- Fixed to a rotary table, it strikes an adjustable bolt and ends the swing. One design must serve at both ends, struck on either side.
- Datum: table axis; heights from the load face, down negative.
- Table: notch 15.5 mm wide, floor 18.5 mm from the axis; two M3 threads 8 mm apart at −4, 7.8 deep, pointing at the axis.
- Bolt: M5, flat end, 39 mm from the axis at height −6. Its end stands 10 mm to the side of the arm's centre line and is set up to 2° either way.
- Below: a fixed ring with its top at −6.5, out to 21.5 mm; beyond it the housing at −10. Tooling lies above 0.
- Beside the stopped arm, on the bolt's side: a fixed screw head, 8.5 mm round with its top at −3, centred 30 mm from the axis along the arm and 13.5 mm to the side.
- Load: 5.6 N at the bolt, met at 30°/s with 0.0018 kg m².
- Yearly need: 3,000.

The blow is small: ½ × 0.0018 × 0.524² = 0.000247 J. What counts is that the contact point doesn't wear or shift, so the arm is C45 steel, milled from flat bar and nickel plated.

The head is a 20 mm round centred 39 mm from the axis. Its side meets the bolt squarely at 10 mm, still touches cleanly when the end is shifted by 2°, and works on both sides. It is 8.5 mm high, from −0.5 to −9, which covers the whole bolt and clears the housing by 1 mm. Behind the head the arm narrows, and so passes the screw head beside it by 1.5 mm, or by 0.5 when the bolt lets it swing 2° further.

Over the fixed ring there is less room. There the root is 5.6 mm high and runs 0.4 mm above the ring, or 0.3 when it drops by the play in its screw holes. It is 15.4 mm wide, so the notch only guides it, with 0.1 mm of play. The screws' clamp takes the twist: 5.6 N × 20.5 mm = 0.115 N m, or 14 N on screws 8 mm apart, against some 1,700 N in each when tightened to 1 N m.

Two long screws run through the arm from its tip, with heads sunk 4 mm. Their holes are only 3.2 mm, because the screws alone set the arm's height above the ring.

The part in CadQuery (millimetres):

```python
"""Stopper arm. z = 0 is the plane of its screws."""

import cadquery as cq

NOTCH_W, NOTCH_R = 15.5, 18.5
ARM_L, ARM_ROOT_W, ARM_HEAD_D, ARM_BLEND_R, ARM_CHAMFER = 25, NOTCH_W - 0.1, 20, 5, 1
ARM_TOP, ARM_ROOT_H, ARM_HEAD_H, ARM_RAMP_AT = 3.5, 5.6, 8.5, 15  # top: above the screws' axes
ARM_SCREW_SPAN = 8
ARM_HOLE_D = 3.2  # ISO 273 fine: the screws give the arm its height over the fixed ring
ARM_CBORE_D, ARM_CBORE_DEEP = 6, 4
STOP_R = 39


def arm_blank(z, height):
    """x = 0 is the root, which sits in the table's notch."""
    head = STOP_R - NOTCH_R
    plane = cq.Workplane("XY", origin=(0, 0, z))
    return (
        plane.center(head / 2, 0).rect(head, ARM_ROOT_W).extrude(height)
        .union(plane.center(head, 0).circle(ARM_HEAD_D / 2).extrude(height))
        .edges("|Z")
        .filter(lambda e: 0.01 < e.Center().x < head - 0.01)
        .fillet(ARM_BLEND_R)
    )


root, head = ARM_TOP - ARM_ROOT_H, ARM_TOP - ARM_HEAD_H
side = (
    cq.Workplane("XZ")
    .polyline([
        (0, root),
        (ARM_RAMP_AT, root),
        (ARM_RAMP_AT + root - head, head),
        (ARM_L - ARM_CHAMFER, head),
        (ARM_L, head + ARM_CHAMFER),
        (ARM_L, ARM_TOP - ARM_CHAMFER),
        (ARM_L - ARM_CHAMFER, ARM_TOP),
        (0, ARM_TOP),
    ])
    .close()
    .extrude(ARM_HEAD_D, both=True)
)

result = (
    arm_blank(head, ARM_HEAD_H)
    .intersect(side)
    .copyWorkplane(cq.Workplane("YZ", origin=(ARM_L, 0, 0)))
    .rarray(ARM_SCREW_SPAN, 1, 2, 1)
    .cboreHole(ARM_HOLE_D, ARM_CBORE_D, ARM_CBORE_DEEP)
)
```
